A jack raises and lowers a cargo drone's rear leg, and also catches the landing shock. It acts on the leg through this lever. The datum is the leg's hinge, with distances along and above the axis of the leg's rod.

- The rod is round 42CrMo4 steel, 36 mm in diameter, and bends as a spring at each landing. At peak push it has 740 MPa at the outer end of the lever's foot. The lever is welded to its upper side.
- The jack's 12 mm pin sits 262 mm along and 52 mm above.
- The jack's fork has a slot 10.4 mm wide, open for 22 mm from the pin toward the jack.
- The jack leans toward the hinge, between 15 and 45° off square to the rod as the leg swings.
- Peak push 21 kN, toward the rod.
- The finished leg is heat-treated and exposed to wet runways.
- Four a year.

The fork's slot fixes the thickness: 10 mm plate leaves 0.2 mm on each side. Under 21 kN the pin presses with 21,000 / (12 × 10) = 175 MPa, which even S355 would bear, with its yield of 355.

The foot decides the steel, since it is strained with the rod: 740 MPa there is twice what S355 bears. A foot of S355 would yield at a hard landing, and its weld could crack. So the horn is of 42CrMo4, like the rod. It is welded with matching filler at a preheat of 300 °C, cooled slowly, and hardened with the rod to yield at 900 MPa or more, which is 1.2 times the 740.

The eye has a 15 mm radius, so it stays inside the 22 mm slot at every angle of the jack. The 12.1 mm hole is drilled in a jig, since a laser-cut edge is too rough for a loaded pin.

The foot is 155 mm long, 85 mm of it toward the hinge. It tapers to 3 mm high at both ends. The rod flexes under this weld, and a blunt end would concentrate the bending there.

The outline is laser-cut. The horn is welded to the rod before heat treatment and zinc-plated with the leg. Within four hours of plating, the leg goes into an oven at 200 °C for at least 12 hours, since hydrogen from the bath can crack hardened steel.

The model, in build123d:

```python
"""Leg horn, of 42CrMo4 like the rod; it is welded to the rod and then hardened with it."""

from collections import namedtuple
from build123d import *

Drilled = namedtuple("Drilled", "at way d depth kind", defaults=["through"])      # or "tap", "ream", "blind", "blind tap"
PITCH = {3: 0.5, 4: 0.7, 5: 0.8, 6: 1, 8: 1.25, 10: 1.5, 12: 1.75, 16: 2, 20: 2.5}      # ISO 261, coarse
UP = (0, 0, 1)
PIN_HOLE = 12.1
SPRING_D = 36
HORN, HORN_AT = 10, (262, 52)                 # the jack's pin, along and above the rod


def drill(holes):
    """Drills the piece in work. A blind tapped hole runs on at its core size and ends in the drill's point."""
    tools = []
    for at, way, d, depth, kind in holes:
        core, deep = (d - PITCH[d], depth + 3 * PITCH[d]) if kind == "blind tap" else (d, depth)
        point = 0.3 * core if kind.startswith("blind") else 0
        line = [(0, 0), (d / 2, 0), (d / 2, depth), (core / 2, depth), (core / 2, deep), (0, deep + point)]
        tools.append(Plane(at, z_dir=way) * Solid.revolve(Plane.XZ * face_of(dict.fromkeys(line)), 360, Axis.Z))
    add(tools, mode=Mode.SUBTRACT, clean=False)


def face_of(corners):
    return Face(Wire.make_polygon([(*corner, 0) for corner in corners]))


def horn_hole():
    return [Drilled((*HORN_AT, 0), UP, PIN_HOLE, HORN)]


x, y = HORN_AT
with BuildPart() as horn:
    with BuildSketch():
        Polygon((x - 85, SPRING_D / 2), (x + 70, SPRING_D / 2), (x + 70, SPRING_D / 2 + 3), (x + 10, y + 11), (x - 10, y + 11), (x - 85, SPRING_D / 2 + 3), align=None)
        with Locations(HORN_AT):
            Circle(15)
    extrude(amount=HORN)
    drill(horn_hole())

result = horn.part
```
